A bed's headboard has two padded wings, and each needs an upright at both its side edges. Heights are from the floor: five cross members, 55 mm deep and 30 mm high, butt against the upright with their centres at 16, 587, 890, 1,193 and 1,495 mm, and a plywood face is glued to its front. At the inner edge, M8 bolts from the neighbouring panel arrive sideways at 758.5, 1,061.5 and 1,364.5 mm and must come undone for moving house; at the outer edge, cable clips with 3.9 x 22 mm screws sit on the face toward the cross members at 380 and 720 mm. A person leaning back puts 250 N on an upright at 1,060 mm, while the bed's rail holds the wing at 225 mm. Padding covers the outer side, the wing is 1,516 mm high, and 4,000 uprights are needed a year.

One piece serves both edges if it carries every bore, so a single jig covers all 4,000. It is planed pine, 30 x 55 mm and 1,509 mm long, with the 55 mm set front to back against the lean: 250 N x 835 mm / 15,125 mm³ = 14 MPa.

Five 5.5 mm holes take screws into the cross members' ends. They are countersunk on the outer side so that the heads lie flush. Three 10.5 mm bores take threaded steel inserts for the M8 bolts, because a thread cut in pine would not survive repeated moves. The 30 mm thickness holds an insert 25 mm long.

The bores and screw holes pass through the middle of the depth, where bending stress is lowest. Two 2.8 mm pilots, 24 mm deep, start the clip screws from the opposite face.

CAD program (CadQuery, mm):

```python
"""Wing stile."""

import cadquery as cq

FIELD_H = 303
CENTRE_Z = 607
CENTRE_H = 3 * FIELD_H
HEAD_H = CENTRE_Z + CENTRE_H
SEAM_Z = [CENTRE_Z + row * FIELD_H for row in range(3)]
CLOTH = 1
ROLL = 6
BATTEN_D = 55
BATTEN_T = 30
BATTEN_DROP = 20  # from each seam across the wing's cover down to the centre of a cross member
WING_BATTENS = [CLOTH + BATTEN_T / 2, *[z - BATTEN_DROP for z in SEAM_Z], HEAD_H - ROLL - BATTEN_T / 2]
JOINT_Z = [CENTRE_Z + (row + 0.5) * FIELD_H for row in range(3)]  # bolts between centre and wing
CLIP_Z = (720, 380)
CLEAR = {4: 4.5, 5: 5.5, 6: 6.6, 8: 9}
PILOT = {6: 8, 8: 10.5}


def stile(battens, bolt_hole):
    """Upright of a frame; screws enter its -x face."""
    return (
        cq.Workplane("XY", origin=(0, 0, battens[0] - BATTEN_T / 2))
        .rect(BATTEN_T, BATTEN_D)
        .extrude(battens[-1] - battens[0] + BATTEN_T)
        .copyWorkplane(cq.Workplane("ZY", origin=(-BATTEN_T / 2, 0, 0)))
        .pushPoints([(z, 0) for z in battens])
        .cskHole(CLEAR[5], 10, 90)
        .pushPoints([(z, 0) for z in JOINT_Z])
        .hole(bolt_hole)
    )


result = (
    stile(WING_BATTENS, PILOT[8])
    .copyWorkplane(cq.Workplane("YZ", origin=(BATTEN_T / 2, 0, 0)))
    .pushPoints([(0, z) for z in CLIP_Z])
    .hole(2.8, 24)
)
```
